The motor leads of a round fan need a housing at one corner, on their way to the mains terminals beside it. Datum: the fan's axis, the corner's diagonal and the outer face of the rear flange.
- The box is held between two fan flanges, 30.5 mm apart over their outer faces and each 2 mm thick. Their ears end 119 mm out on the diagonal. The ears' sides lie parallel to the panel's, 92 mm from the axis, and a rim 0.8 mm high runs along their edges on the inner side. The rear ear has a collar, 10.5 mm across and 2.5 mm high, 112.5 mm out on its inner side.
- Three leads in a sleeve of about 5 mm, held to the fan's guard by two cable ties, arrive 7.5 degrees to one side of the diagonal. They go on to a terminal block 15 degrees to the other side. A pull must not reach the terminals.
- Fitters grip this corner to twist the fan.
- To pass the panel's cut-out, nothing may lie more than 116 mm from the axis, measured parallel to the panel's sides.
- A separate lid closes the box from the front, at a seam 12.5 mm from the datum face. It must snap on and come off with a screwdriver.
- V-0; 100,000 a year.

PC-ABS suits a thin box with snaps, and injection moulding gives the ledges that lock it between the flanges without screws. Walls are 1.6 mm.

The box is 42 mm wide and reaches 151.5 mm out along the diagonal. Its two outer corners are cut off by 9.5 mm, so those faces lie parallel to the panel's sides at 115.3 mm, inside the limit.

The floor steps in under the rear ear and closes round its collar. A hand's twist therefore goes into the flange and not into the wiring. The inner wall runs on to the front ear, so the lid can lie outside it and come off a built fan.

A fork with a 4.8 mm slot grips the 5 mm sleeve and keeps the leads' slack in the box. It does not keep a pull off the terminals: it squeezes the sleeve by only 0.2 to 0.6 mm, and the leads can slide inside. The two cable ties on the guard must take the pull, drawn so tight that the leads do not slip in the sleeve.

Two posts behind the cut-off corners end in barbs for the lid, and two more guide it. The outer wall has no slot for the screwdriver: 1.5 mm behind the seam, a blade in it would bear on the box alone, and the slot would go right through the wall toward the mains leads. The lid is to come off by a screwdriver pressed in through the lid's window at each barb, but with the lid as drawn it does not yet. The barb overlaps the lid's tab by 0.8 mm, and with the lid's present windows the post's tip would meet the inner edge after 0.8 mm, when the barb, nearer the root, has moved only about 0.7 mm. The lid's designer is therefore asked to let both windows reach 0.5 mm further in: the tip then has 1.3 mm of room and the barb moves over 1 mm, clear of the tab. An arrow on the outer face shows the way of the air.

CAD program (CadQuery, mm):

```python
"""Corner box.

x runs out along the diagonal, z backward along the fan's axis.
The outer face of the rear flange lies at z = 66.
"""

import cadquery as cq
from math import radians, sqrt, tan

WALL = 2
DRAFT = 1
RIB_DRAFT = 0.6
PLAY = 0.3
TUB_DEPTH = 35.5
FAN_REAR = 66
EAR_FLATS = 184
EAR_TIPS = 238
EAR_RIM = 0.8
FAN_SEAM = (TUB_DEPTH + FAN_REAR) / 2
EAR_HOLE_R = 112.5
COLLAR_D = 10.5
COLLAR_H = 2.5
LEAD_ANGLE = 52.5
LEAD_NOTCH = 6.5
POD_ANGLE, POD_IN, POD_OUT, POD_W, POD_CHAMFER, POD_SEAM, POD_WALL = 45, 105.2, 151.5, 42, 9.5, 53.5, 1.6
POD_LEDGE = 114
TAB_W = 3.4
TAB_TIP = 38.2
BARB = 0.85
BARB_W = 4.6
BARB_Z = TAB_TIP - 0.2
LID_IN, GUIDE_X = 111, 118.2
FORK, FORK_TURN, FORK_W, FORK_T, FORK_SLOT, FORK_END = (127, 11.5, 0), -20, 11, 2, 4.8, 46
POLE_PITCH = 7.2
TABS = [cq.Location((POD_OUT - POD_CHAMFER / 2, s * (POD_W - POD_CHAMFER) / 2, 0), (0, 0, 1), s * 45) for s in (1, -1)]
GUIDES = [cq.Location((GUIDE_X, s * POD_W / 2, 0), (0, 0, 1), s * 90) for s in (1, -1)]
LEADS = cq.Location((0, 0, 0), (0, 0, 1), LEAD_ANGLE - POD_ANGLE) * cq.Location((POD_IN + 1.5, 0, 0))


def span(x0, x1, y0, y1):
    """A rectangle by its edges."""
    return cq.Workplane().moveTo((x0 + x1) / 2, (y0 + y1) / 2).rect(x1 - x0, y1 - y0)


def drafted(plan, z0, z1, draft=DRAFT):
    """Extrudes a plan from z0 to z1, narrowing by the mould's draft."""
    prism = plan.extrude(abs(z1 - z0), taper=draft)
    if z1 < z0:
        prism = prism.mirror("XY")
    return prism.translate((0, 0, z0))


def ear_outline(grow=0):
    """The flange's ear that points along x, with the flange behind it."""
    corner, tip = (EAR_FLATS / 2 + grow) * sqrt(2), EAR_TIPS / 2 + grow
    return (
        cq.Sketch()
        .polygon([(0, -corner), (tip, tip - corner), (tip, corner - tip), (0, corner), (0, -corner)])
        .vertices(">X")
        .fillet(2)
    )


def pod_outline(inset=0):
    x0, x1, y = POD_IN + inset, POD_OUT - inset, POD_W / 2 - inset
    c = POD_CHAMFER - inset * (1 - tan(radians(22.5)))
    return (
        cq.Sketch()
        .polygon([(x0, -y), (x1 - c, -y), (x1, c - y), (x1, y - c), (x1 - c, y), (x0, y), (x0, -y)])
        .vertices("not <X")
        .fillet(3 - inset)
    )


def ear_room(z):
    return cq.Workplane(origin=(0, 0, z)).placeSketch(ear_outline(PLAY / 2)).extrude(-WALL - EAR_RIM)


def pod_half(depth, notch):
    """A cup of the corner box, standing on its seam. It hugs a flange's ear."""
    cup = drafted(cq.Workplane().placeSketch(pod_outline()), 0, depth)
    cup = cup.faces(">Z").edges().fillet(0.8)
    cup = cup.faces("<Z").edges().chamfer(0.5)
    # ledge outside the gap where the leads cross to the terminal block
    cup = cup.union(drafted(span(POD_LEDGE, POD_LEDGE + 2.5, -POD_W / 2 - 1.2, -POD_W / 2 + 1.2), 0.5, depth - 0.8))
    cup = cup.cut(drafted(cq.Workplane().placeSketch(pod_outline(POD_WALL)), 0, depth - POD_WALL))
    cup = cup.cut(ear_room(depth))
    # the leads come in
    cup = cup.cut(drafted(cq.Workplane().pushPoints([LEADS]).rect(5, LEAD_NOTCH), 0, LEAD_NOTCH / 2))
    # and go out to the terminals
    cup = cup.cut(drafted(span(POD_IN + 2.2, POD_IN + 8, -POD_W / 2 - 1, -POD_W / 2 + 3), 0, notch))
    return cup.translate((0, 0, POD_SEAM))


post, top = -POD_WALL - 0.1, TUB_DEPTH + 0.3
box = pod_half(FAN_REAR - POD_SEAM, FAN_SEAM + POLE_PITCH + 2 - POD_SEAM)

# the floor steps in under the ear and round its collar, and takes a hand's twist
z0, z1 = FAN_REAR - 1, FAN_REAR - WALL - COLLAR_H
floor = (
    drafted(cq.Workplane().placeSketch(ear_outline(POD_WALL)), z0, z1)
    .union(drafted(span(0, GUIDE_X - WALL, -POD_W, POD_W), z0, z1))
    .intersect(drafted(cq.Workplane().placeSketch(pod_outline(1)), z0, z1))
    .cut(drafted(cq.Workplane().moveTo(EAR_HOLE_R, 0).circle((COLLAR_D + PLAY) / 2), z0, z1, -DRAFT))
)
box = box.union(floor).cut(ear_room(FAN_REAR))

# posts that snap over the lid's tabs, and two that guide it
for z0, z1, back, face, places in (
    (FAN_REAR - 1, POD_SEAM, 2.1, 0.8, TABS + GUIDES),
    (POD_SEAM, top, 1.8, 0, TABS),
    (POD_SEAM, top + WALL, 1.8, 0, GUIDES),
):
    centre = cq.Location((post + (face - back) / 2, 0, 0))
    posts = cq.Workplane().pushPoints([place * centre for place in places]).rect(back + face, TAB_W + 2 * (back - 0.7))
    box = box.union(drafted(posts, z0, z1))

# the inner wall reaches the front ear, so that the lid lies outside it
x0, x1, x2 = POD_IN + 0.1, POD_IN + POD_WALL - 0.1, LID_IN - 0.2
y0, y1 = POD_W / 2 - POD_WALL + 0.1, POD_W / 2 - 0.1
inner_wall = (
    cq.Sketch()
    .polygon([(x0, -y1), (x1, -y1), (x1, y0), (x2, y0), (x2, y1), (x0, y1), (x0, -y1)])
    .push([LEADS])
    .rect(5, LEAD_NOTCH + 0.2, mode="s")
    .reset()
)
box = box.union(drafted(cq.Workplane().placeSketch(inner_wall), POD_SEAM + 0.5, TUB_DEPTH + WALL + EAR_RIM, RIB_DRAFT))

# a fork grips the sleeve of the leads, so that their slack stays in here
fork = cq.Location(FORK, (0, 0, 1), FORK_TURN)
box = box.union(drafted(cq.Workplane().pushPoints([fork]).rect(FORK_T, FORK_W), FAN_REAR - 1, FORK_END, RIB_DRAFT))
box = box.cut(drafted(cq.Workplane().pushPoints([fork]).rect(2 * FORK_T, FORK_SLOT), FORK_END, POD_SEAM + 2.6))

barb = (
    cq.Workplane("XZ", origin=(post - 0.2, 0, 0))
    .polyline([(-0.5, top), (-0.1, top), (BARB, BARB_Z - 0.6), (BARB, BARB_Z), (-0.5, BARB_Z)])
    .close()
    .extrude(BARB_W / 2, both=True)
)
for tab in TABS:
    box = box.union(cq.Workplane(obj=barb.val().moved(tab)))

# arrow for the way of the air
arrow = (
    cq.Workplane("YZ", origin=(POD_OUT, 0, 0))
    .polyline([(-6.5, POD_SEAM), (6.5, POD_SEAM), (0, POD_SEAM + 7)])
    .close()
    .extrude(-0.5)
)

result = box.cut(arrow)
```
